Please design the middle sensor window in the bumper of a robot vacuum. Infrared must pass both ways, and the electronics behind should not show.

Datum: the bumper's centre axis, x forward, z up from the floor.

- The bumper wall is 2 mm thick. Its outer radius is 150 at z = 32 and leans in by 1.5°; above z = 64.7 it curves in at radius 14.
- The opening is 135 wide, from z = 51.5 to 68, with 1.5 mm corners.
- A sensor board, 26 wide and 9 high, has its front face at x = 139.9. Its two 2.2 × 6.5 screws are at y = ±10, z = 59.75. A foam wall on it, 6.4 long at y = 0, must press on the window to part emitter from receiver.
- Two receiver hoods, 9 wide and 10 high at the back, taper to 8.8 × 9.8 at their front faces, which are at x = 143, y = ±21, z = 59.75.

The bumper knocks into furniture all day. Yearly need: 60,000.

Polycarbonate tinted to pass infrared takes the knocks, hides the boards and can be moulded with all its mounts in one piece.

The pane follows the bumper's curve but lies 0.4 mm behind its surface, so a flat wall touches the bumper first. It fills the opening with 0.15 mm to spare all round. A 1.2 mm flange laps 1.45 mm behind the wall above and below and gives the adhesive its area.

The pane is 2.8 mm thick, which puts its inner face at x = 146.1 in the middle. A foam wall 6.4 mm long would reach 146.3, so it would be squeezed by only 0.2 mm. Foam is cut to about ±0.4 mm, so a short wall would leave a gap of 0.2 mm and let the emitter's light past its end. The foam wall's designer is therefore asked to make it 7 mm long, which squeezes it by 0.4 to 1.2 mm. A raised pad on the window couldn't make up the length instead, since infrared would pass through the pad.

Two 4.6 mm posts carry the sensor board, with 1.8 mm holes for its screws. Two shallow frames, 1.5 mm deep and about 0.25 mm larger than the hoods' front ends, hold these square while they are bonded.

CAD program (build123d, mm):

```python
"""Front window."""

import functools
import math
from build123d import *

WALL = 2
DRAFT = 1
LIGHT_DRAFT = 0.6  # ribs, bosses and deep pockets
SIDES = (1, -1)  # left, right
PILOT = {1.7: 1.4, 2.2: 1.8, 2.6: 2.15, 2.9: 2.4}  # holes for thread-forming screws
BOSS_D = {1.7: 3.6, 2.2: 4.6, 2.6: 5.6, 2.9: 6.2}
SEAM = 32  # the bumper's lower edge
SKIN_DRAFT = 1.5
BUMPER_R = 150
BUMPER_TOP, BUMPER_SHOULDER = 78.1, 14
DOCK_Y = 21
HOOD_SIZE = (9, 10)
HOOD_X = (133.5, 143)
WINDOW_PITCH = 54.8
WINDOW_Z = (51.5, 68)
WINDOW_W = {-WINDOW_PITCH: 129, 0: 135, WINDOW_PITCH: 129}  # by their angle from the nose
IR_HOLE_Y = 10
IR_BOARD_X = 139.9


def tan(degrees):
    return math.tan(math.radians(degrees))


def outline(points, radius=0):
    """A polygon; a point's third number, or else radius, rounds its corner."""
    area = sum(a[0] * b[1] - b[0] * a[1] for a, b in zip(points, points[1:] + points[:1]))
    with BuildSketch() as sketch:
        Polygon(*[p[:2] for p in (points if area > 0 else points[::-1])], align=None)
        for p in points:
            if r := (p[2] if len(p) > 2 else radius):
                fillet(sketch.vertices().sort_by_distance((*p[:2], 0))[0], r)
    return sketch.face()


def rect(x0, x1, y0, y1, radius=0):
    return outline([(x0, y0), (x1, y0), (x1, y1), (x0, y1)], radius)


def centred(length, width, radius=0, at=(0, 0)):
    return rect(at[0] - length / 2, at[0] + length / 2, at[1] - width / 2, at[1] + width / 2, radius)


def discs(d, *points):
    return [Face(Wire.make_circle(d / 2, Plane((x, y, 0)))) for x, y in points or [(0, 0)]]


def prisms(faces, z0, z1, draft=0, plane=Plane.XY):
    """Outlines drawn out from z0 to z1 over the plane; the draft narrows them on the way."""
    solids = []
    for face in faces if isinstance(faces, list) else [faces]:
        solid = Solid.extrude(face.moved(Pos(0, 0, z0)), (0, 0, z1 - z0))
        if draft:
            walls = [f for f in solid.faces() if abs(f.normal_at().Z) < 0.5]
            solid = solid.draft(walls, Plane((0, 0, z0), z_dir=(0, 0, z1 - z0)), draft)
        solids.append(solid.moved(plane.location))
    return solids


def pad(faces, z0, z1, draft=0, plane=Plane.XY):
    add(prisms(faces, z0, z1, draft, plane))


def pocket(faces, z0, z1, draft=0, plane=Plane.XY):
    add(prisms(faces, z0, z1, draft, plane), mode=Mode.SUBTRACT)


def turned(profile, angle=360, start=0):
    """A profile of (radius, height) points, revolved about z."""
    return Solid.revolve(outline(profile).moved(Rot(0, 0, start) * Plane.XZ.location), angle, Axis.Z)


ALONG_X = Plane.YZ  # outlines in (y, z), drawn out along x


@functools.cache
def bumper_skin(inset=0.0):
    """The bumper's outside as a full solid of revolution, or the face that lies so far inside it."""
    foot, top = BUMPER_R - inset, BUMPER_TOP - inset
    corner = foot - (top - SEAM) * tan(SKIN_DRAFT)
    return turned([(0, SEAM), (foot, SEAM), (corner, top, BUMPER_SHOULDER - inset), (0, top + 3)], start=180)


def window_outline(angle, inset=0.0, lap=0.0):
    return rect(inset - WINDOW_W[angle] / 2, WINDOW_W[angle] / 2 - inset, WINDOW_Z[0] + inset - lap, WINDOW_Z[1] - inset + lap, 1.5 - inset)


angle = 0

posts = [(s * IR_HOLE_Y, sum(WINDOW_Z) / 2) for s in SIDES]
with BuildPart() as pane:
    pad(window_outline(angle, 0.15), 120, 155, plane=ALONG_X)
    add(bumper_skin(0.4), mode=Mode.INTERSECT)
with BuildPart() as window:
    pad(window_outline(angle, 0.15, lap=1.6), 120, 155, plane=ALONG_X)  # flange behind the wall
    add(bumper_skin(WALL), mode=Mode.INTERSECT)
    add(pane.part)
    add(bumper_skin(WALL + 1.2), mode=Mode.SUBTRACT)
    pad(discs(BOSS_D[2.2], *posts), 147, IR_BOARD_X, LIGHT_DRAFT, ALONG_X)  # posts for the sensor board
    pocket(discs(PILOT[2.2], *posts), IR_BOARD_X, IR_BOARD_X + 6.3, plane=ALONG_X)
    if angle == 0:  # seats for the two hoods
        places = [(s * DOCK_Y, sum(WINDOW_Z) / 2) for s in SIDES]
        pad([centred(HOOD_SIZE[0] + 2.9, HOOD_SIZE[1] + 2.9, at=p) for p in places], HOOD_X[1] + 2.4, HOOD_X[1] - 1.5, DRAFT, ALONG_X)
        pocket([centred(HOOD_SIZE[0] + 0.1, HOOD_SIZE[1] + 0.1, at=p) for p in places], HOOD_X[1] - 1.5, HOOD_X[1], DRAFT, ALONG_X)

result = window.part
```
